This part joins a hand lever to the stem of a quarter-turn valve and limits its travel to 90°.

- Datum: stem axis, z = 0 at the hub's inner face, 0.3 mm above the valve body. Angles run from the stem's flat.
- Stem end: 7.96 mm diameter, 7.2 mm long, flat 1.98 mm from the axis. The flat's inner end, at z = 0, locates the hub.
- An M4 × 16 set screw bears on that flat at z = 5.
- Stop pin: 5 mm diameter, 13 mm from the axis, reaching z = 3.7. Relative to the hub it moves from 180° (shut) to 90° (open).
- Lever: 10 mm rod with an M8 × 1 stud 13 mm long. Its shoulder sits at 270°, 15.5 mm from the axis, z = 15.3, leaning 20° outward from the hub's face plane.
- Room: 39 mm diameter.
- Load: 10.2 N m from the lever into the pin.
- Dry indoor air, handled daily, up to 120 °C.
- Yearly need: 1,000.

The lever's torque goes straight through the hub into the stop pin: 10,200 / 13 = 780 N. Over 5 × 3.7 mm of pin that is 42 MPa, which 6061-T6 carries easily. Anodising gives a hard-wearing surface for handling.

The blank is turned, 36 mm in diameter and 20 mm high. Its upper half tapers to 29 mm, a slope of about 19°, so the leaning rod needs only a shallow 11 mm spot face for its shoulder.

The stop slot is 5.5 mm wide and 4.5 mm deep, with round ends left by the cutter. Its centreline spans 87.8°. The 0.25 mm of play at each end makes the travel 90°.

The D-shaped hole is 7.5 mm deep, leaving 0.3 mm beyond the stem's end so that the flat locates the hub. Drilled reliefs clear the D's corners, which a round cutter can't make sharp. The set screw enters at 0°, away from the slot.

The model, in FreeCAD:

```python
"""Hub."""

import math

import FreeCAD as App
import Part
from FreeCAD import Vector

BREAK = 0.2
DRILL_POINT = 140
TRAVEL = 90
PIN_D = 5
PIN_RADIUS = 13
SLOT_W, SLOT_DEPTH = 5.5, 4.5
SLOT_INSET = math.degrees((SLOT_W - PIN_D) / 2 / PIN_RADIUS)
SLOT_START, SLOT_ARC = 180 - TRAVEL + SLOT_INSET, TRAVEL - 2 * SLOT_INSET
HUB_D, HUB_H, HUB_FACE_D, HUB_TAPER = 36, 20, 29, 10
DRIVE_D, DRIVE_FLAT, DRIVE_DEPTH = 8, 2, 7.5  # D-shaped hole
CORNER_D, CORNER_X, CORNER_Y = 2, 1.5, 3.3  # drilled reliefs in its corners
SET_D = 4
SET_Z = 5
LEAN = 20
ROD_L = 45
SPOT_D, SPOT_RADIUS, SPOT_Z = 11, 15.5, 15.3  # the rod's seat on the hub's taper
STUD_D = 8
STUD_CORE = 7
STUD_TAPPED, STUD_DRILLED = 14.5, 16.1  # in the hub it opens into the floor of the D-shaped hole
ROD_SEAT = App.Placement(Vector(0, -SPOT_RADIUS, SPOT_Z), App.Rotation(Vector(1, 0, 0), 90 - LEAN))


def point_length(d):
    return d / 2 / math.tan(math.radians(DRILL_POINT / 2))


def turned(*points):
    """The solid of a half section, given as (radius, z) points, turned about the z axis."""
    section = [Vector(r, 0, z) for r, z in points]
    face = Part.Face(Part.makePolygon(section + section[:1]))
    return face.revolve(Vector(0, 0, 0), Vector(0, 0, 1), 360)


def blind_hole(d, depth, thread_d=0, thread_depth=0):
    """The room of a drilled hole down from z = 0, with its point, and its thread if it has one."""
    hole = turned((0, 0), (0, -depth - point_length(d)), (d / 2, -depth), (d / 2, 0))
    if thread_d:
        thread = Part.makeCylinder(thread_d / 2, thread_depth, Vector(0, 0, -thread_depth))
        hole = hole.fuse(thread).removeSplitter()
    return hole


def polar(radius, angle):
    a = math.radians(angle)
    return Vector(radius * math.cos(a), radius * math.sin(a), 0)


def arc_slot(radius, start, arc, width, depth):
    """The room of a round-ended slot along an arc about the z axis, up from z = 0."""
    middle, end = start + arc / 2, start + arc
    inner, outer = radius - width / 2, radius + width / 2
    start_tip = polar(radius, start) - polar(width / 2, start + 90)
    end_tip = polar(radius, end) + polar(width / 2, end + 90)
    edges = [
        Part.Arc(polar(outer, start), polar(outer, middle), polar(outer, end)).toShape(),
        Part.Arc(polar(outer, end), end_tip, polar(inner, end)).toShape(),
        Part.Arc(polar(inner, end), polar(inner, middle), polar(inner, start)).toShape(),
        Part.Arc(polar(inner, start), start_tip, polar(outer, start)).toShape(),
    ]
    return Part.Face(Part.Wire(edges)).extrude(Vector(0, 0, depth))


hub = turned(
    (0, 0),
    (HUB_D / 2 - BREAK, 0),
    (HUB_D / 2, BREAK),
    (HUB_D / 2, HUB_H - HUB_TAPER),
    (HUB_FACE_D / 2, HUB_H),
    (0, HUB_H),
)

drive = Part.makeCylinder(DRIVE_D / 2, DRIVE_DEPTH)
drive = drive.cut(Part.makeBox(DRIVE_D, 2 * DRIVE_D, DRIVE_DEPTH, Vector(DRIVE_FLAT, -DRIVE_D, 0)))
for y in (CORNER_Y, -CORNER_Y):
    drive = drive.fuse(Part.makeCylinder(CORNER_D / 2, DRIVE_DEPTH, Vector(CORNER_X, y, 0)))
hub = hub.cut(drive.removeSplitter())

hub = hub.cut(arc_slot(PIN_RADIUS, SLOT_START, SLOT_ARC, SLOT_W, SLOT_DEPTH))
hub = hub.cut(Part.makeCylinder(SET_D / 2, HUB_D / 2, Vector(0, 0, SET_Z), Vector(1, 0, 0)))

spot = Part.makeCylinder(SPOT_D / 2, ROD_L)
stud_hole = blind_hole(STUD_CORE, STUD_DRILLED, STUD_D, STUD_TAPPED)
for room in (spot, stud_hole):
    hub = hub.cut(room.transformed(ROD_SEAT.toMatrix()))

result = hub
Part.show(result)
```
